The lift cylinder of a glass lifter swings on two 40 mm pins. A pin that turns with the cylinder would wear its seat, so each end needs a piece that holds the pin still and keeps it in. Two pins with two ends each make 600 pieces a year.

At each end, from the pin's centre:

- The pin's face is flush with a fixed collar around it, 70 mm outside.
- The pin has an M10 thread in the middle and an M6 thread 14.5 off it.
- The collar has two M6 threads, 27.5 to either side, at right angles to the pin's M6.
- The screws are M10 × 20 and M6 × 12; the M6 threads are 9 deep.
- The cylinder pushes with up to 80 kN, and its bushes rub at a friction of about 0.1.
- Outdoors, in the wet.

Friction tries to turn the pin with 80 kN × 0.1 × 20 mm = 160 N m, or 80 at each end. A screw in the middle can't resist that except by its clamping. The one 14.5 mm off centre can: it takes 80 / 0.0145 = 5.5 kN, and passes it through this plate to the two screws in the collar.

In 5 mm plate that screw presses on its hole with 5,500 / (6 × 5) = 184 MPa. Mild steel S235 bears it. The same 5 mm leaves the M6 × 12 screws 7 mm of thread.

The shape is a lozenge, 71 × 46 mm: a round middle that covers the pin by 3 mm all round, so it can't slip out, and an 8 mm radius round each collar screw.

It is laser cut with four clearance holes and zinc plated. It has no front or back, so it fits either end.

The model, in build123d:

```python
"""Pin keeper."""

import math
from build123d import *

sin, cos, tan = (lambda a, f=f: f(math.radians(a)) for f in (math.sin, math.cos, math.tan))
CLEAR = {3: 3.4, 4: 4.5, 5: 5.5, 6: 6.6, 8: 9, 10: 11, 12: 13.5, 16: 17.5, 20: 22}
CAP_T = 5
COLLAR_D = {30: 50, 40: 70, 50: 80}
KEEPER_LOCK = 14.5


def polar(centre, radius, angle):
    return centre[0] + radius * cos(angle), centre[1] + radius * sin(angle)


def heading(a, b):
    return math.degrees(math.atan2(b[1] - a[1], b[0] - a[0]))


def belt(*nodes):
    """The face inside a belt pulled anticlockwise round corners (x, y) and circles (x, y, r); a negative r rounds a hollow."""
    nodes = [(*n, 0)[:3] for n in nodes]
    normals = [heading(a, b) - math.degrees(math.acos((a[2] - b[2]) / math.dist(a[:2], b[:2]))) for a, b in zip(nodes, nodes[1:] + nodes[:1])]
    edges = []
    for k, node in enumerate(nodes):
        before, after, r, following = normals[k - 1], normals[k], node[2], nodes[(k + 1) % len(nodes)]
        if r:
            sweep = (after - before) % 360 - 360 * (r < 0)
            edges.append(Edge.make_three_point_arc(*(polar(node, r, before + sweep * f) for f in (0, 0.5, 1))))
        edges.append(Edge.make_line(polar(node, r, after), polar(following, following[2], after)))
    return Face(Wire(edges))


def holes(d, *points):
    with Locations(*points):
        Circle(d / 2, mode=Mode.SUBTRACT)


def keeper_screws(d):
    return [(s * (d + COLLAR_D[d]) / 4, 0) for s in (-1, 1)]


d = 40

with BuildPart() as plate:
    with BuildSketch():
        for ear in keeper_screws(d):
            add(belt((0, 0, d / 2 + 3), (*ear, 8)))
        holes(CLEAR[10], (0, 0))
        holes(CLEAR[6], (0, KEEPER_LOCK), *keeper_screws(d))
    extrude(amount=CAP_T)

result = plate.part
```
